- Holds two antennas at the tail of a small aircraft and gives way in a crash.
- Datum: midway between two rear posts, on the floor plate; y rearward, z up, mm.
- Posts: 5 across, at x = ±10.8, standing 26 between floor and roof. The part goes on before the roof, whose notch is open 12.8 wide between them. The floor ends 4.6 behind the posts.
- Video antenna socket: 6.35 thread, hexagon 8 across flats and 3 thick behind the wall, nut and 9.5 washer in front. It points rearward, 20° up, and must not turn as the 150 long antenna is screwed on.
- Control antenna: a crosswise rod 136 long. It has two necks, 3.8 across and 4.6 long, at x = ±9.7. Its lead, with a small plug, runs forward from the middle.
- Rotor blades sweep 21 above the floor, from 28 either side of the centreline.
- 2,000 a year, outdoors.

Giving way without breaking points to a rubbery plastic, so the whole mount is one TPU moulding. Its upright faces have draft.

Two sleeves, 9 mm outside, slide over the posts. At 25.8 mm high they are trapped between floor and roof with 0.2 mm to spare, and need no screws.

Between them a hood rises through the roof's notch and presents a 2.5 mm wall at the antenna's angle. A closed hexagon pocket behind the wall keeps the socket from turning.

A two-pronged fork reaches back past the floor's end and carries the rod 5.5 mm above floor level, well under the blades. Each prong is 4.6 mm wide and fits between a neck's shoulders, so the rod can't shift sideways. The clips open downward, with a 4.6 mm mouth and a 3 mm throat for the 3.8 mm neck: the rod snaps in by hand and stays. A 4 x 8 mm door in the hood passes its lead and plug.

The part in FreeCAD (millimetres):

```python
"""Tail mount. Two sleeves on the rear posts, a hood for the SMA socket, and a fork with two C-clips that the dipole is pressed up into, its lead between them."""

from math import cos, radians, sin, tan

import FreeCAD as App
import Part
from FreeCAD import Vector

ARM_T = 5
DECK_T = 2
POST_D = 5
POST_L = 26
ARM_Z = 9
DECK_Z = ARM_Z + ARM_T
DECK_TOP = DECK_Z + DECK_T
TAIL_X, TAIL_Y = 10.8, 98.8
NOTCH_HALF = 6.4
DRAFT = 1
SLEEVE_D, MOUNT_H = 9, POST_L - 0.2
HOOD_IN, HOOD_OUT, HOOD_T, HOOD_R, HOOD_SKIRT = 6.1, 8.4, 2.5, 5.6, 7
DOOR_W, DOOR_H = 4, 8  # passes the dipole's lead with its plug
FORK_X, FORK_W, FORK_H, FORK_END = 9.7, 4.6, 11, 129
FORK_SLOT_Y, FORK_SLOT_L, FORK_SLOT_W = 112, 6, 1.6
CLIP_THROAT, CLIP_THROAT_Z, CLIP_MOUTH = 3, 3.8, 4.6  # each clip opens downward, with a barb of 0.4 a side and a flared lead-in
DIPOLE_Y = 121.5
DIPOLE_Z = 21.5
DIPOLE_HUB = 3.8
SMA_Y = 104
SMA_Z = 39.7
SMA_TILT = 20
SMA_AF = 8
SMA_FLANGE = 3
SMA_HOLE = 6.4


def polygon_face(points):
    """A flat face through the points."""
    return Part.Face(Part.makePolygon(points + points[:1]))


def prism_x(corners, half):
    """An outline of (y, z) corners, extruded from x = -half to half."""
    return polygon_face([Vector(-half, y, z) for y, z in corners]).extrude(Vector(2 * half, 0, 0))


def prism_y(corners, half):
    """An outline of (x, z) corners, extruded from y = -half to half."""
    return polygon_face([Vector(x, -half, z) for x, z in corners]).extrude(Vector(0, 2 * half, 0))


def rectangle(x, y, z, width, length, radius=0):
    """A level rectangular wire centred on (x, y, z), with rounded corners if a radius is given."""
    cx, cy = width / 2 - radius, length / 2 - radius
    corners = [Vector(x + sx * cx, y + sy * cy, z) for sx, sy in ((1, 1), (-1, 1), (-1, -1), (1, -1))]
    if not radius:
        return Part.makePolygon(corners + corners[:1])
    arcs = [Part.makeCircle(radius, c, Vector(0, 0, 1), 90 * i, 90 * i + 90) for i, c in enumerate(corners)]
    edges = []
    for i, arc in enumerate(arcs):
        following = arcs[(i + 1) % 4]
        edges += [arc, Part.makeLine(arc.Vertexes[-1].Point, following.Vertexes[0].Point)]
    return Part.Wire(edges)


def drafted_block(x, y, width, length, height, radius=0):
    """A block standing on z = 0, centred on (x, y), whose sides lean inward by DRAFT."""
    inset = height * tan(radians(DRAFT))
    bottom = rectangle(x, y, 0, width, length, radius)
    top = rectangle(x, y, height, width - 2 * inset, length - 2 * inset, max(radius - inset, 0))
    return Part.makeLoft([bottom, top], True, True)


def both_sides(half):
    """The corners of an outline that is symmetric about x = 0."""
    return half + [(-x, z) for x, z in reversed(half) if x]


SMA_PLANE = App.Placement(Vector(0, SMA_Y - TAIL_Y, SMA_Z - DECK_TOP), App.Rotation(Vector(1, 0, 0), SMA_TILT - 90))


def hood_point(along, up):
    """(y, z) in the tail mount of a point given along the video antenna's axis and above it."""
    p = SMA_PLANE.multVec(Vector(0, -up, along))
    return p.y, p.z


def hood_room():
    """The room under the socket's boss: open to the front, with a door in its rear wall that the dipole's lead enters from below."""
    boss = -HOOD_T - SMA_FLANGE
    top, skirt = hood_point(boss, HOOD_R), hood_point(-HOOD_T, -HOOD_SKIRT)
    room = prism_x([(-5, 0), (skirt[0] + 0.5, 0), skirt, hood_point(boss, -HOOD_SKIRT), top, (-4, top[1])], HOOD_OUT)
    height = top[1] + 1
    room = room.common(prism_y(both_sides([(HOOD_IN, 0), (HOOD_IN - height * tan(radians(DRAFT)), height)]), 20))
    door_l = skirt[0] + HOOD_T + 2
    door = drafted_block(0, door_l / 2, DOOR_W, door_l, DOOR_H)
    return room.fuse(door).removeSplitter()


def sma_seat(reach=SMA_FLANGE + 1):
    """A round hole, and behind it a closed hexagon pocket that keeps the socket from turning."""
    r = SMA_AF / 2 / cos(radians(30))
    hexagon = [Vector(r * cos(radians(a)), r * sin(radians(a)), -HOOD_T) for a in range(0, 360, 60)]
    pocket = polygon_face(hexagon).extrude(Vector(0, 0, -reach))
    hole = Part.makeCylinder(SMA_HOLE / 2, HOOD_T, Vector(0, 0, -HOOD_T))
    return pocket.fuse(hole).transformed(SMA_PLANE.toMatrix())


def fork_blank():
    """The two prongs before their ends are rounded."""
    length = FORK_END - TAIL_Y + 1
    left, right = [drafted_block(s * FORK_X, length / 2, FORK_W, length, FORK_H) for s in (-1, 1)]
    return left.fuse(right)


def fork_openings():
    """Through each prong, the throat and mouth of its clip, and a slot."""
    clip = both_sides([(CLIP_MOUTH / 2, 0), (CLIP_THROAT / 2, CLIP_THROAT_Z), (CLIP_THROAT / 2, DIPOLE_Z - DECK_TOP)])
    openings = [prism_x([(DIPOLE_Y - TAIL_Y + y, z) for y, z in clip], 20)]
    for s in (-1, 1):
        openings.append(drafted_block(s * FORK_X, FORK_SLOT_Y - TAIL_Y, FORK_SLOT_W, FORK_SLOT_L, FORK_H, 0.5))
    return openings


lean, reach, seat = MOUNT_H * tan(radians(DRAFT / 2)), FORK_END - TAIL_Y, (DIPOLE_Y - TAIL_Y, DIPOLE_Z - DECK_TOP)
skirt, crest = hood_point(0, -HOOD_SKIRT), hood_point(0, HOOD_R)

hood = prism_x([(-2.8, 0), (skirt[0] + 0.3, 0), skirt, crest, hood_point(-HOOD_T - SMA_FLANGE, HOOD_R)], HOOD_OUT)
hood = hood.common(prism_y(both_sides([(HOOD_OUT, 0), (HOOD_OUT - 2 * lean, MOUNT_H - 0.5), (NOTCH_HALF - 0.2, MOUNT_H - 0.5), (4.5, crest[1] + 0.1)]), 20))

side = prism_x([(0, 0), (reach, 0), (reach, FORK_H - 1), (0, FORK_H)], 20)
for z, r in ((0, FORK_H / 2 - 0.5), (FORK_H - 1, FORK_H / 2 - 0.6)):
    corner = Vector(0, reach, z)
    side = side.makeFillet(r, [e for e in side.Edges if e.CenterOfMass.distanceToPoint(corner) < 0.001])
side = side.cut(Part.makeCylinder(DIPOLE_HUB / 2, 40, Vector(-20, *seat), Vector(1, 0, 0)))
fork = fork_blank().common(side).cut(fork_openings())

posts = [Vector(s * TAIL_X, 0, 0) for s in (-1, 1)]
sleeves = [Part.makeCone(SLEEVE_D / 2, SLEEVE_D / 2 - lean, MOUNT_H, p) for p in posts]
bores = [Part.makeCone(POST_D / 2 + lean, POST_D / 2, MOUNT_H, p) for p in posts]
mount = hood.multiFuse(sleeves + [fork]).removeSplitter()
mount = mount.cut([hood_room(), sma_seat()]).cut(bores)

result = mount.removeSplitter()
Part.show(result)
```
